Where a live 48 V copper bar leaves a power shelf, something must keep it off the earthed rear panel. There are two such places on each shelf, 3,000 pieces a year.

All sizes are from the bar's centre line and the panel's outer face.

- Bar: 3.04 mm wide, 12.7 mm high, passing straight through.
- Panel: 1.52 mm metal sheet with a window 7.8 wide and 17.8 high, centred on the bar. An M3 thread sits in it 15 mm to the right.
- Surface path from bar to panel: at least 3 mm.
- A tug on the cable presses the bar sideways with up to 72 N.

It goes on last, over the bar's free end. Cabinet air; the plastic must be self-extinguishing.

I chose a moulded flange with a spigot, in PA6-GF30 V0: one piece slides over the bar and lines the window.

- The spigot is 7 x 17 mm and 5 mm deep. It fills the window with 0.4 mm of room a side and stands 3.5 mm out behind the sheet. From the bar round its end to the panel is about 5 mm, above the 3 mm asked for.
- The flange, 13 x 24 x 3.2 mm, covers the window's edge and makes the outer path longer still.
- The opening has 0.4 mm of play over the bar at its tightest, in the plane of the panel. A sideways push therefore meets the insulator next to the sheet that supports it.
- An ear to the right takes a single M3 screw in a 3.4 mm hole.
- Draft is 1 degree, and the opening widens both ways from the middle, so the mould needs no slides. A 0.4 mm radius strengthens the spigot's root.

CAD program (CadQuery, mm):

```python
"""Bar insulator. Its flange lies on the rear panel at z = 0, and its spigot lines the panel's window."""

import math

import cadquery as cq

M3_CLEAR = 3.4
BAR_T = 3.04
BAR_H = 12.7
INSULATOR, INSULATOR_T, EAR_L, EAR_W, EAR_SCREW_X = (13, 24), 3.2, 22, 12, 15
SPIGOT, SPIGOT_H, BAR_PLAY = (7, 17), 5, 0.4
DRAFT, ROOT_R = 1, 0.4  # of the mouldings

x, y, ear_y = INSULATOR[0] / 2, INSULATOR[1] / 2, EAR_W / 2
outline = (
    cq.Sketch()
    .polygon([
        (-x, -y), (x, -y), (x, -ear_y), (EAR_L, -ear_y),
        (EAR_L, ear_y), (x, ear_y), (x, y), (-x, y), (-x, -y),
    ])
    .vertices()
    .fillet(2)
)
spigot_outline = cq.Sketch().rect(*SPIGOT).vertices().fillet(0.8)

flange = cq.Workplane("XY").placeSketch(outline).extrude(INSULATOR_T, taper=DRAFT)
spigot = cq.Workplane("XY").placeSketch(spigot_outline).extrude(-SPIGOT_H, taper=DRAFT)

# The root of the spigot, on the underside of the flange
root = cq.selectors.BoxSelector(
    (-SPIGOT[0] / 2 - 0.5, -SPIGOT[1] / 2 - 0.5, -0.1),
    (SPIGOT[0] / 2 + 0.5, SPIGOT[1] / 2 + 0.5, 0.1),
    boundingbox=True,
)
insulator = flange.union(spigot).edges(root).fillet(ROOT_R)

# The bar's slot widens from z = 0 to both ends
slot_t, slot_h = BAR_T + BAR_PLAY, BAR_H + BAR_PLAY
for depth in (INSULATOR_T, -SPIGOT_H):
    growth = 2 * abs(depth) * math.tan(math.radians(DRAFT))
    slot = (
        cq.Workplane("XY")
        .rect(slot_t, slot_h)
        .workplane(offset=depth)
        .rect(slot_t + growth, slot_h + growth)
        .loft(ruled=True)
    )
    insulator = insulator.cut(slot)

screw_hole = (
    cq.Workplane("XY", origin=(EAR_SCREW_X, 0, 0))
    .circle(M3_CLEAR / 2)
    .extrude(2 * INSULATOR_T, both=True)
)

result = insulator.cut(screw_hole)
```
